Carries all parts of a plug-in motor amplifier; 400 a year. Places are x/y in mm from the layout's front left corner.
- Carrier pillars, M3: 7/69.7, 138/69.7.
- Heat sink screws, M3: 35/32.1, 129.3/32.1.
- Power chips, middle of the front lead row: 46.7/14.1, 73.2/14.1, 97.2/14.1, 121.3/14.1; eleven 0.9x0.4 leads, 1.7 pitch, every second 5.08 behind.
- Headers, 0.4 square pins, 1.27 grid: 2x15 at 47/4.5, 96.3/4.5; 2x30 along y, 93/65.2. These locate the board.
- Capacitors, 0.5-0.6 leads: 3.5 apart along y, 63.3/5.2, 76/5.2, 111.5/5.2, 123.5/5.2, 25.5/19.2; 5 apart along y, 69/5.2, 81.7/5.2, 117.2/5.2, 129.2/5.2, 33.2/6.5; 5 apart along x, 121.4/68.7, 121.4/90.2.
- Sockets, 0.5 pins, 2.54x7.62 along x: 20-way 16.5/8.3; 18-way 12.8/58.2, 12.8/90; 8-way 14.1/21.5, 14.1/31.8, 14.1/42.1; 4-way 3.9/79.7, 10.3/79.7, 16/68.5, 24.9/68.5.
- Room: x -8 to 152, y -7.3 to 102.7; before y 49.7, only to x 138.
- Push: 100 N on the heat sink screws or 50 N over the 2x30 header; 45 °C air.

I use 1.6 mm FR4, drilled and routed. The 100 N bends it most, between header rows 60.7 apart: about 6 x 100 x 60.7 / 4 / (127 x 1.6²) = 28 MPa if the full width carries it, little for FR4.

The right carrier pillar at x = 138 lies on the limit that applies further forward. The board is therefore 134 wide in front and gains a 10 mm wing from y = 58 back. That leaves 4.2 mm of laminate outside the right-hand hole. The inside corner has R1 for the router. A depth of 96 keeps 2.2 mm behind the centres of the last socket pins.

Carrier screws get 3.6 holes, loose enough for the headers to locate the board; the heat sink screws get 3.4. The power chips' leads measure 0.98 across the diagonal and get 1.2. Header pins measure 0.57 and get 0.75, which leaves 0.52 between holes for copper. Capacitor leads and socket pins share one 0.8 drill.

The part in CadQuery (millimetres):

```python
"""Board."""

import cadquery as cq

BOARD_W, BOARD_D, BOARD_T = 134, 96, 1.6
WING_W, WING_Y, WING_R = 10, 58, 1
MOUNTS = [(x, 69.7) for x in (7, 138)]  # take M3 screws into the carrier's pillars
M3_FREE = 3.4
M3_WIDE = 3.6
LEAD_HOLE = 0.8
BRIDGES = [(x, 14.1) for x in (46.7, 73.2, 97.2, 121.3)]  # middle of the front lead row
BRIDGE_BACK = 9.7
BRIDGE_PITCH = 1.7
BRIDGE_ROWS = 5.08
BRIDGE_HOLE = 1.2
BRIDGE_PINS = [((n - 5) * BRIDGE_PITCH, n % 2 * BRIDGE_ROWS) for n in range(11)]
PAD_T = 0.3
BAR_Y = BRIDGES[0][1] + BRIDGE_BACK + PAD_T
PILLARS = [(x, BAR_Y + 8) for x in (35, 129.3)]
FINE_GRID = 1.27
HEADER_HOLE = 0.75
MOTOR_WAYS, MOTOR_HEADERS = 30, [(x, 4.5) for x in (47, 96.3)]
BUS_WAYS, BUS_HEADER = 60, (93, 65.2)
GRID, DIP_ROWS = 2.54, 7.62
CHIPS = {  # pins, middles
    "Valve driver": (20, [(16.5, 8.3)]),
    "Controller": (18, [(12.8, y) for y in (58.2, 90)]),
    "Transceiver": (8, [(14.1, 21.5)]),
    "Fast coupler": (8, [(14.1, y) for y in (31.8, 42.1)]),
    "Input coupler": (4, [(3.9, 79.7), (10.3, 79.7), (16, 68.5), (24.9, 68.5)]),
}
BULK, BULKS = (8, 11.5, 3.5), [(x, 5.2) for x in (63.3, 76, 111.5, 123.5)] + [(25.5, 19.2)]  # diameter, height, pitch
FILTER, FILTERS = (10, 13, 5), [(121.4, y) for y in (68.7, 90.2)]
CERAMIC_PITCH = 5
CERAMICS = [(x + 5.7, y) for x, y in BULKS[:4]] + [(33.2, 6.5)]


def grid(dx, dy, nx, ny):
    return [((i - (nx - 1) / 2) * dx, (j - (ny - 1) / 2) * dy) for i in range(nx) for j in range(ny)]


def dip_pins(pins):
    return grid(GRID, DIP_ROWS, pins // 2, 2)


def header_pins(ways):
    return grid(FINE_GRID, FINE_GRID, ways // 2, 2)


outline = (
    cq.Workplane("XY")
    .lineTo(BOARD_W, 0)
    .lineTo(BOARD_W, WING_Y - WING_R)
    .tangentArcPoint((WING_R, WING_R))
    .lineTo(BOARD_W + WING_W, WING_Y)
    .lineTo(BOARD_W + WING_W, BOARD_D)
    .lineTo(0, BOARD_D)
    .close()
)
for middles, pattern, d in [
    (MOUNTS, [(0, 0)], M3_WIDE),
    (PILLARS, [(0, 0)], M3_FREE),
    (BRIDGES, BRIDGE_PINS, BRIDGE_HOLE),
    (MOTOR_HEADERS, header_pins(MOTOR_WAYS), HEADER_HOLE),
    ([BUS_HEADER], [(-y, x) for x, y in header_pins(BUS_WAYS)], HEADER_HOLE),
    (BULKS, grid(0, BULK[2], 1, 2), LEAD_HOLE),
    (FILTERS, grid(FILTER[2], 0, 2, 1), LEAD_HOLE),
    (CERAMICS, grid(0, CERAMIC_PITCH, 1, 2), LEAD_HOLE),
    *[(middles, dip_pins(pins), LEAD_HOLE) for pins, middles in CHIPS.values()],
]:
    holes = [(x + dx, y + dy) for x, y in middles for dx, dy in pattern]
    outline = outline.pushPoints(holes).circle(d / 2)

result = outline.extrude(BOARD_T)
```
